The last joint of a robot arm has its motor pointing at the tool. This part encloses the motor and offers the tool face. Heights run from the joint's mounting face (0) toward the tool; angles as seen from the joint.

- Joint: spigot Ø93.88, 2.5 high; sixteen M3 threads on a 104 circle from 0°; a 2.5 dowel at -11.25°.
- To be cleared: Ø88 up to 17.5, Ø82 up to 21.5, Ø67 up to 31.5, Ø64 up to 74, Ø50 up to 84. Thin leads loop round the last part.
- Tool: ISO 9409-1-50-4-M6, its dowel at 0°, at most 110 from the mounting face, with a Ø25 electrical contact block in the centre.
- A camera rail lies behind the mounting flange at 270°, cut out to 48.5 radius. The camera's 2 mm lead leaves on that side.
- Bending up to 225 N m. Three a year.

A tool face needs to run true to its joint, so flange, shell and face are one piece, turned from 7075 bar.

The shell follows what it encloses. It is wide over the gear end, then cones down to Ø75 with a 71 bore, which leaves 3.5 mm round the motor's tail for the leads. The wall is 2 mm, and 225 N m gives 225,000 / 8,150 = 28 MPa.

The tool face comes at 100 mm. Its floor is 8 mm thick for the M6 threads, and begins 8 mm beyond the motor, where the leads turn in. The 31.5 mm recess is 4 deep; the contact block fills the 25 mm hole behind it.

Behind the 6 mm mounting flange the body is Ø96, so the rail's cut-out clears it by 0.5 mm. A 4 mm hole, slanted at 45°, lets the camera's lead out in a soft sleeve.

The model, in FreeCAD:

```python
"""Tool flange. z points away from the tool: the mounting face lies at z = -20, and the tool face at z = -120."""

import FreeCAD as App
import Part
from FreeCAD import Vector
import math

CLEAR = {2: 2.4, 2.5: 2.9, 3: 3.4, 4: 4.5, 5: 5.5, 6: 6.6, 8: 9}
EDGE = 0.3  # lead-in on every turned edge
RING_D = 110
FLANGE_M, FLANGE_PCD, FLANGE_COUNT, FLANGE_START = 3, 104, 16, 11.25  # thread, circle, number, first angle
DOWEL_D = 2.5
DOWEL_PLAY = 0.1
DOWEL_HOLE = DOWEL_D + DOWEL_PLAY
MOUNT_Z = -20
MOUNT_T = 6
MOUNT_PILOT = 94
MOUNT_BACK = MOUNT_Z - MOUNT_T
LEAD_HOLE = 4
SLEEVE_L = 8
BODY_D = 98
SHELL_BORE = 91
COVER_D, COVER_STEP_D, TOOL_Z, TOOL_T = 75, 80, -120, 8
TOOL_M, TOOL_PCD, TOOL_COUNT, TOOL_START = 6, 50, 4, 45  # ISO 9409-1-50-4-M6
TOOL_PILOT = 31.5
TOOL_PILOT_H = 4
TOOL_PIN = 6
TOOL_WAY = 25
OUTLET_Z, OUTLET_LEAN = -62, 45  # the camera's lead leaves the cover here


def broken(profile):
    """A turned outline (diameter, z), counter-clockwise, with a chamfer on each square outside corner."""
    points = []
    for before, here, after in zip(profile[-1:] + profile, profile, profile[1:] + profile[:1]):
        a, b = (Vector((q[0] - p[0]) / 2, q[1] - p[1], 0) for p, q in ((before, here), (here, after)))
        size = min(EDGE, a.Length / 3, b.Length / 3)
        a.normalize()
        b.normalize()
        if a.cross(b).z > 0.99:
            points += [(here[0] - 2 * size * a.x, here[1] - size * a.y), (here[0] + 2 * size * b.x, here[1] + size * b.y)]
        else:
            points.append(here)
    return points


def section(profile):
    points = [Vector(d / 2, 0, z) for d, z in broken(profile)]
    return Part.Face(Part.makePolygon(points + points[:1]))


def polar(radius, angle):
    return radius * math.cos(math.radians(angle)), radius * math.sin(math.radians(angle))


def circle_of(pcd, count, start):
    return [polar(pcd / 2, start + i * 360 / count) for i in range(count)]


def hole(diameter, at):
    """A drill along z through the whole part."""
    return Part.makeCylinder(diameter / 2, MOUNT_Z - TOOL_Z + 2, Vector(at[0], at[1], TOOL_Z - 1))


TOOL_DOWEL_AT = polar(FLANGE_PCD / 2, -FLANGE_START)
TOOL_COVER = [(TOOL_PILOT, TOOL_Z), (COVER_D, TOOL_Z), (COVER_D, -54), (COVER_STEP_D, -54), (COVER_STEP_D, -49), (BODY_D - 2, -39), (BODY_D - 2, MOUNT_BACK),
              (RING_D, MOUNT_BACK), (RING_D, MOUNT_Z), (MOUNT_PILOT, MOUNT_Z), (MOUNT_PILOT, MOUNT_Z - 3), (SHELL_BORE, MOUNT_Z - 3), (SHELL_BORE, -38),
              (COVER_D - 4, -51), (COVER_D - 4, TOOL_Z + TOOL_T), (TOOL_WAY, TOOL_Z + TOOL_T), (TOOL_WAY, TOOL_Z + TOOL_PILOT_H), (TOOL_PILOT, TOOL_Z + TOOL_PILOT_H)]
OUTLET = App.Placement(Vector(0, 1 - COVER_D / 2, OUTLET_Z), App.Rotation(Vector(1, 0, 0), OUTLET_LEAN))

piece = section(TOOL_COVER).revolve(Vector(0, 0, 0), Vector(0, 0, 1), 360)

holes = [hole(CLEAR[FLANGE_M], at) for at in circle_of(FLANGE_PCD, FLANGE_COUNT, 0)]
holes.append(hole(DOWEL_HOLE, TOOL_DOWEL_AT))
holes += [hole(TOOL_M, at) for at in circle_of(TOOL_PCD, TOOL_COUNT, TOOL_START)]
holes.append(hole(TOOL_PIN, (TOOL_PCD / 2, 0)))

lead = Part.makeCylinder(LEAD_HOLE / 2, SLEEVE_L, Vector(0, 0, -SLEEVE_L / 2))
holes.append(lead.transformed(OUTLET.toMatrix()))

result = piece.cut(holes)
Part.show(result)
```
